A press tending robot of about 680 kg stands on concrete, and this part ties its foot to the floor. 500 are needed a year.

Datum: the robot's swing axis, x to the front, mm.

- The foot is 440 square and held by eight M20 screws from above, at (±155, ±190) and (±190, ±155). They reach 24 below the foot.
- A connector box overhangs the foot at the rear, over x −345 to −220 and y ±122, down to the floor face.
- The floor takes M16 studs set in resin, with nuts on top. A socket must reach every nut with the robot in place.
- Tilting moment 10 kN m in any direction.
- Plot 850 × 850.
- Scale and spray lie on it. Fitters handle its edges.

The robot's screws need thread and the studs need spread, and one thick plate gives both. At 25 mm it holds the full 24 mm of each M20 thread, so no nuts are needed underneath.

The plate is 700 × 760 mm. Four studs stand in each of two rows, at y ±335, well outside the foot. A ninth stands at the front, at x 310. The connector box covers the matching place at the rear. With the plate tipping about its front edge, the worst stud pulls 10,000 × 0.66 / 1.41 = 4.7 kN, which is light for an M16. The holes are 20 mm, so studs set 2 mm out of place still pass.

S235 is laser-cut, then drilled and tapped for the M20s. The plate is too large to tumble, so the gantry mill breaks its upper edge by 0.5 mm before painting. Fitters' fingers go under the lower edge when the plate is lifted and set down, and as the laser leaves it, it would cut them. So it is broken by 0.5 mm all round too, with a hand grinder, before the plate is painted.

CAD program (CadQuery, mm):

```python
"""Floor plate."""

import cadquery as cq

EDGE_BREAK = 0.5  # on a plate that is too large to tumble
FLOOR_T = 25
FLOOR_W = 700
FLOOR_D = 760
ANCHORS = [(x, y) for x in (-310, -105, 105, 310) for y in (-335, 335)] + [(310, 0)]
FOOT_BOLTS = [(i * a, j * b) for a, b in ((155, 190), (190, 155)) for i in (-1, 1) for j in (-1, 1)]

result = (
    cq.Workplane("XY")
    .box(FLOOR_W, FLOOR_D, FLOOR_T, centered=(True, True, False))
    .edges("|Z")
    .fillet(5)
    .faces("<Z or >Z")
    .edges()
    .chamfer(EDGE_BREAK)  # fingers go under the lower edge
    .faces(">Z")
    .workplane(origin=(0, 0, FLOOR_T))
    .pushPoints(ANCHORS)
    .hole(20)
    .pushPoints(FOOT_BOLTS)
    .hole(20)
)
```
